In front of a model's dish antenna, a thin post carries a small reflector. This part joins post and dish, and also clamps the dish to the wall behind.
- The dish has a flat middle, 34 mm across and 1.6 mm thick, in plastic.
- An M5 screw comes through its centre from behind and stands 6.35 mm proud of the flat.
- The post is 6 mm across. It starts 10 mm inside this part, and its free length begins 20 mm in front of the dish.
- A visitor may push sideways with 30 N, 74 mm out along the post.
- The part is in full view and should look like metal.

The push makes 30 N x 94 mm = 2.8 N m at the dish. A flange 30 mm across, 3 mm thick, spreads it over the flat: at 15 mm from the centre that is about 190 N on the screw, which M5 carries easily. It stays inside the 34 mm seat.

Free-cutting brass is turned from bar, threads well and needs no paint. A 12 mm boss rises to 20 mm in all. From behind it is tapped M5 for 10 mm, so the screw's 6.35 mm engages fully and can't bottom before the dish is tight. From the front a 6.2 mm socket, 10 mm deep, takes the post with 0.1 mm all round for adhesive. The step between the two bores is the post's seat and sets how far it stands out. Around the socket 2.9 mm of wall remains.

The model, in FreeCAD:

```python
"""Feed hub."""

import FreeCAD as App
import Part
from FreeCAD import Vector

HUB_D, HUB_T, HUB_BOSS, HUB_H = 30, 3, 12, 20
FEED_SEAT, FEED_SOCKET = 10, 6.2  # the post's depth in the hub, and the hole that it is bonded in
LEAD_IN = 0.5

flange = Part.makeCylinder(HUB_D / 2, HUB_T)
flange = flange.makeChamfer(LEAD_IN, [e for e in flange.Edges if e.CenterOfMass.z > HUB_T - 0.01])
boss = Part.makeCylinder(HUB_BOSS / 2, HUB_H)
boss = boss.makeChamfer(LEAD_IN, [e for e in boss.Edges if e.CenterOfMass.z > HUB_H - 0.01])
hub = flange.fuse(boss).removeSplitter()

hub = hub.cut(Part.makeCylinder(5 / 2, HUB_H + 2, Vector(0, 0, -1)))
hub = hub.cut(Part.makeCylinder(FEED_SOCKET / 2, FEED_SEAT + 1, Vector(0, 0, HUB_H - FEED_SEAT)))

result = hub
Part.show(result)
```
